Please design the outer skin for the front end of an indoor guided vehicle, 120 a year. Datum: floor, vehicle's middle, x forward.

It closes two 3 mm plates, topped at 142 and 325 mm. Their edge is a nose of radius 748.5 reaching x 370.5, then corners of radius 48.5 to half width 248.5. Side doors begin at x 247.

Openings, half width by height: end doors 200 by 142–307; button well 36, from 307 up; light bar 203 by 106–121; recess 196 by 42–84; lamps from 108 to 200 by 129–138. Each corner has an upright lamp of 80 x 11, 207 up.

The bumper takes M5 screws 29 up, at 0, ±7.5 and ±14.5 degrees, and a cable at 3.5. M3-screwed hinges sit 176 and 277 up beside the end doors, and 180 and 292 up at the side seams.

One sheet can make the nose, both corners and the short sides, so no seam shows at the front. The blank of 1.5 mm DC01 is about 650 mm long and 307 mm high. It is laser cut flat with its openings, then rolled to 750 mm at the nose and 50 mm at the corners.

The skin runs from 18 to 325 mm above the floor, which covers the bumper's screws and ends flush with the top plate.

Little metal is left in places: 4 mm between the lamp slots and the door opening, and none above the doors where the button's well cuts through. The lower plate lies right behind the thin strips, and the upper one ties the shell together on both sides of the well. The shell is welded to both, so they carry it.

The sheet is too thin for threads. Sixteen holes of 4.2 mm take M3 clinch nuts for the hinges.

CAD program (build123d, mm):

```python
"""Front shell."""

import math
from build123d import *

CLEAR = {3: 3.4, 4: 4.5, 5: 5.5, 6: 6.6, 8: 9}  # ISO 273 medium
CLINCH = {3: (4.2, 6.3, 1.5), 4: (5.4, 7.9, 2), 5: (6.4, 8.7, 2), 6: (8.7, 11, 4)}  # self-clinching nuts: hole, body and its height
SIDE, SKIRT, BODY_TOP = 250, 18, 325
SKIN = 1.5
PLATE = 3
NOSE, NOSE_R, NOSE_ANGLE, CORNER_R = 372, 750, 16, 50
NOSE_X = NOSE - NOSE_R  # centre of the nose's arc
SEAM, GAP = 248, 1
DECK = 142  # top of the base plate, and the sill of all doors
DOOR_HALF, DOOR_TOP = 200, 307
HINGE_T = 2
HINGE_KNUCKLE = 5
HINGE_HOLES = (8.5, 11.5)
HINGE_LIFT = 0.05
END_HINGE_Z, SIDE_HINGE_Z = (176, 277), (180, 292)
WELL_R = 36
RECESS_HALF = 196
RECESS_Z = (42, 84)
BAR_Z, TAIL_Y = (106, 121), (142, 203)  # light bar, with a red lamp at each end
MARKER_Z, MARKER_Y = (129, 138), (108, 200)  # green lamps
CORNER_LAMP, CORNER_LAMP_Z, CORNER_LAMP_ANGLE = (80, 11), 207, 50
BUMPER_Z = 29
BUMPER_SCREW_ANGLES, BUMPER_LEAD_ANGLE = (-14.5, -7.5, 0, 7.5, 14.5), 3.5
X, Y, Z = Vector(1, 0, 0), Vector(0, 1, 0), Vector(0, 0, 1)
HALF = Rot(0, 0, 180)


def sin(a):
    return math.sin(math.radians(a))


def cos(a):
    return math.cos(math.radians(a))


def at(point, z_dir=Z, x_dir=None):
    """A place whose Z points along z_dir."""
    z_dir = Vector(z_dir)
    return Location(Plane(point, x_dir=x_dir or (Y if abs(z_dir.X) > 0.99 else X), z_dir=z_dir))


def bearing_of(y):
    """The angle at which the nose lies y from the middle."""
    return math.degrees(math.asin(y / NOSE_R))


def nose(angle, z, out=0):
    """A place on the nose: Z points outward, Y up."""
    r = NOSE_R + out
    return at((NOSE_X + r * cos(angle), r * sin(angle), z), (cos(angle), sin(angle), 0), (-sin(angle), cos(angle), 0))


NOSE_FLAT = (SIDE - NOSE_R * sin(NOSE_ANGLE) - CORNER_R * (1 - sin(NOSE_ANGLE))) / cos(NOSE_ANGLE)  # between nose and corner
CORNER_X = NOSE_X + (NOSE_R - CORNER_R) * cos(NOSE_ANGLE) - NOSE_FLAT * sin(NOSE_ANGLE)
DOOR_ANGLE, GAP_ANGLE = bearing_of(DOOR_HALF), bearing_of(GAP / 2)


def corner(side, angle, z, out=0):
    """A place on a corner: Z points outward, Y up."""
    way = Vector(cos(angle), side * sin(angle), 0)
    return at(Vector(CORNER_X, side * (SIDE - CORNER_R), z) + way * (CORNER_R + out), way, Z.cross(way))


def end_outline(inset, start):
    """The body's plan from x = start to the nose, inset from the skin's outer face."""
    def flat(place):
        return place.position.X, place.position.Y

    with BuildSketch() as plan:
        with BuildLine():
            for s in (1, -1):
                tangent = flat(corner(s, NOSE_ANGLE, 0, -inset))
                Line(flat(nose(s * NOSE_ANGLE, 0, -inset)), tangent)
                ThreePointArc(tangent, flat(corner(s, 50, 0, -inset)), (CORNER_X, s * (SIDE - inset)))
                Polyline((CORNER_X, s * (SIDE - inset)), (start, s * (SIDE - inset)), (start, 0))
            ThreePointArc(flat(nose(NOSE_ANGLE, 0, -inset)), (NOSE - inset, 0), flat(nose(-NOSE_ANGLE, 0, -inset)))
        make_face()
    return plan.sketch


def band(outs, angles, heights):
    """A piece of ring that follows the nose: distances out from the skin, angles and heights, each from and to."""
    with BuildPart() as ring:
        with BuildSketch(Plane(nose(min(angles), 0).position, x_dir=(cos(min(angles)), sin(min(angles)), 0), z_dir=(sin(min(angles)), -cos(min(angles)), 0))):
            with Locations((outs[0], heights[0])):
                Rectangle(outs[1] - outs[0], heights[1] - heights[0], align=Align.MIN)
        revolve(axis=Axis((NOSE_X, 0, 0), Z), revolution_arc=max(angles) - min(angles))
    return ring.part


def pierce(places, d, deep=2 * PLATE):
    """Holes through the wall at each place, along its Z."""
    with Locations(*places):
        Cylinder(d / 2, 2 * deep, mode=Mode.SUBTRACT)


def hinge_screws(side):
    """The screws of a hinge's fixed (-1) or moving (1) leaf."""
    return [Pos(side * HINGE_HOLES[0], s * HINGE_HOLES[1], HINGE_T) for s in (-1, 1)]


def hinge_leaves(side):
    """Fixed and moving leaves at the nose's door edge on that side: each leaf is turned about the pin until it lies on the curve."""
    lean = math.degrees(HINGE_HOLES[0] / NOSE_R)
    seats = [nose(side * DOOR_ANGLE, z, HINGE_LIFT) * Rot(0, 0, 90 + 90 * side) for z in END_HINGE_Z]
    return [[seat * Pos(0, 0, HINGE_KNUCKLE / 2) * Rot(0, way * lean, 0) * Pos(0, 0, -HINGE_KNUCKLE / 2) for seat in seats] for way in (-1, 1)]


SIDE_HINGES = [at((-SEAM + GAP / 2, -SIDE, z), -Y) for z in SIDE_HINGE_Z]
LOUVRE_HINGES = [at((-SEAM + GAP / 2, SIDE, z), Y) for z in SIDE_HINGE_Z]


def end_shell():
    """Side, corner, nose, corner and side in one rolled sheet, with the openings that both ends have."""
    through = (-3 * SKIN, 3 * SKIN)
    with BuildPart() as shell:
        with BuildSketch(Plane.XY.offset(SKIRT)):
            add(end_outline(0, SEAM))
            add(end_outline(SKIN, SEAM - 1), mode=Mode.SUBTRACT)
        extrude(amount=BODY_TOP - SKIRT)
        add(band(through, (-DOOR_ANGLE - GAP_ANGLE, DOOR_ANGLE + GAP_ANGLE), (DECK, DOOR_TOP)), mode=Mode.SUBTRACT)
        add(band(through, (-bearing_of(WELL_R), bearing_of(WELL_R)), (DOOR_TOP - 1, BODY_TOP + 1)), mode=Mode.SUBTRACT)
        add(band(through, (-bearing_of(TAIL_Y[1]), bearing_of(TAIL_Y[1])), BAR_Z), mode=Mode.SUBTRACT)
        add(band(through, (-bearing_of(RECESS_HALF), bearing_of(RECESS_HALF)), RECESS_Z), mode=Mode.SUBTRACT)
        for s in (-1, 1):
            add(band(through, [s * bearing_of(y) for y in MARKER_Y], MARKER_Z), mode=Mode.SUBTRACT)
            with BuildSketch(Plane(corner(s, CORNER_LAMP_ANGLE, CORNER_LAMP_Z))):
                SlotOverall(*CORNER_LAMP, rotation=90)
            extrude(amount=2 * SKIN, both=True, mode=Mode.SUBTRACT)
        pierce([nose(a, BUMPER_Z) for a in BUMPER_SCREW_ANGLES], CLEAR[5])
        pierce([nose(BUMPER_LEAD_ANGLE, BUMPER_Z)], 7.5)
    return shell.part


with BuildPart() as shell:
    add(end_shell())
    leaves = hinge_leaves(1)[0] + hinge_leaves(-1)[0] + [HALF * hinge for hinge in SIDE_HINGES + LOUVRE_HINGES]
    pierce([leaf * screw for leaf in leaves for screw in hinge_screws(-1)], CLINCH[3][0])

result = shell.part
```
